When the roof of a cage stands open, a small parrot sits on a bar between its two halves. The bar must also tie the halves together, so that they can't fall shut. It spans two level, parallel wires, 392.2 mm apart between centres and 3.14 mm thick with their coating. Neighbouring wires, 2 mm thick, run 12.5 mm above and below each of them. The owner fits and removes the bar by hand without tools, from above, each time the roof is opened. It carries 20 N at its middle. The bird grips and chews it, so it must be harmless and kind to the feet. The yearly number is 15,000.

Bare beech dowel is safe to chew, and 15 mm suits a small foot and passes between the neighbouring wires. At 20 N it bends with about 2,000 Nmm, or 6 MPa.

Each end has a level slot 20.4 mm deep. The bar, 418 mm long, is held askew between the wires and turned square, and the slots swing over them. The slots' roots are 377.2 mm apart, which leaves 6 mm to each wire, so the halves can close in only that far.

The slot is 2.95 mm high, 0.19 less than the wire, so it grips. Prongs ending at the slot's root would be too stiff to push on by hand. A 1 mm saw cut runs on for 15 mm and moves their root from 7.5 to 22.5 mm behind the wire. I expect 21 to 25 N an end, still to be tested. The grain runs lengthwise, and two slitting saws, 2.95 and 1 mm thick, cut slot and kerf.

The model, in CadQuery:

```python
"""Top perch."""

from math import cos, radians, sin
import cadquery as cq

TUBE = 12
HALF = TUBE / 2
ARCH_Z = 1431
ARCH_R = 144
ROOF_OPEN = 60
ROOF_PIVOT = 3.5
PERCH_ANGLE = 75
PERCH_D = 15
TOP_PERCH_L = 418
PERCH_WIRE, PERCH_SLOT, PERCH_PLAY = 3, 2.95, 6         # the slot in each end springs over a thicker wire and grips it
PERCH_KERF, KERF_L = 1, 15                              # a saw cut runs on from the slot's root, so that the prongs give under a hand
PERCH_LAP = HALF + PERCH_WIRE / 2


def on_arch(radius, angle):
    return radius * cos(radians(angle)), ARCH_Z + radius * sin(radians(angle))


PIVOT_X, PIVOT_Z = on_arch(ARCH_R, ROOF_PIVOT)


def raised(radius, angle):
    """Where a point of the right roof half lies when it is open."""
    x, z = on_arch(radius, angle)
    dx, dz = x - PIVOT_X, z - PIVOT_Z
    c, s = cos(radians(ROOF_OPEN)), sin(radians(ROOF_OPEN))
    return PIVOT_X + dx * c + dz * s, PIVOT_Z - dx * s + dz * c


TOP_WIRE = raised(ARCH_R - PERCH_LAP, PERCH_ANGLE)
TOP_PERCH_SPAN = 2 * (TOP_WIRE[0] - PERCH_WIRE / 2 - PERCH_PLAY)
length = TOP_PERCH_L
span = TOP_PERCH_SPAN

ends = cq.Workplane("XZ").rarray(length, 1, 2, 1)
slots = ends.rect(length - span, PERCH_SLOT).extrude(PERCH_D, both=True)
kerfs = ends.rect(length - span + 2 * KERF_L, PERCH_KERF).extrude(PERCH_D, both=True)

perch = (
    cq.Workplane("ZY")
    .workplane(offset=-length / 2)
    .circle(PERCH_D / 2)
    .extrude(length)
    .cut(slots)
    .cut(kerfs)
)

result = perch
```
